A saw's cutting head slides 226 mm on two parallel guides, each running in two 25 mm ball bushings that fill 118 mm of a fixed arm. A bracket grips the front end of each over 55 mm, with M6 set screws 15 and 39 mm from that end; a cap 370 mm behind the bracket grips the rear over 24 mm, with an M6 screw 17 mm into it. To lock the slide, an M6 thumbscrew in the arm, 6 mm behind the bushings, presses on the right-hand guide wherever it stands. At worst a guide is bent with 95 N·m where it enters the arm. Dust and damp reach the surface, the guide must pass through its bushings during assembly, and 60,000 are needed a year.

Balls rolling on a bar need a hard, true surface. I take 25 mm 100Cr6, induction-hardened to 60 HRC over a 1.5 mm depth, ground, and hard-chromed 25 µm thick up to size against rust. The 95 N·m give 62 MPa in bending.

The length is 55 + 370 + 24 = 449 mm, sawn from bar. Both ends taper by 0.3 mm over 1 mm, so that they enter the bushings without catching the balls.

The clamping screws of bracket and cap, driven with a key, would raise burrs on the running diameter. I grind three necks, 0.45 mm deep and 6.2 mm wide at the bottom, where they bear: 15, 39 and 442 mm from the front end. Burrs stay below the surface, the necks fix the rail lengthwise, and since they run all round, nobody has to turn it to find a flat. The slide lock's thumbscrew can have no neck, since it bears anywhere from 188 to 414 mm from the front end. It is only hand-tight and far softer than 60 HRC, so its own tip wears and not the rail.

The part in CadQuery (millimetres):

```python
"""Rail."""

import cadquery as cq

RAIL_D = 25
RAIL_Y = (-5, 444)
CAP_Y = 420
CAP_SCREW_Y = 17
RAIL_SCREW_Y, RAIL_NECK, CHROME = (10, 34), 0.45, 0.025  # the clamping screws of bracket and cap bear in necks
RAIL_R, RAIL_L = RAIL_D / 2 - CHROME, RAIL_Y[1] - RAIL_Y[0]
RAIL_NECKS = [(RAIL_R - deep, y - RAIL_Y[0] + u) for y in (*RAIL_SCREW_Y, CAP_Y + CAP_SCREW_Y)
              for deep, u in ((0, -3.6), (RAIL_NECK, -3.1), (RAIL_NECK, 3.1), (0, 3.6))]
RAIL_PROFILE = [(RAIL_R - 0.3, 0), (RAIL_R, 1), *RAIL_NECKS, (RAIL_R, RAIL_L - 1), (RAIL_R - 0.3, RAIL_L)]

rail = (
    cq.Workplane("XZ")
    .polyline([(0, 0), *RAIL_PROFILE, (0, RAIL_L)])
    .close()
    .revolve(360, (0, 0, 0), (0, 1, 0))
)

result = rail
```
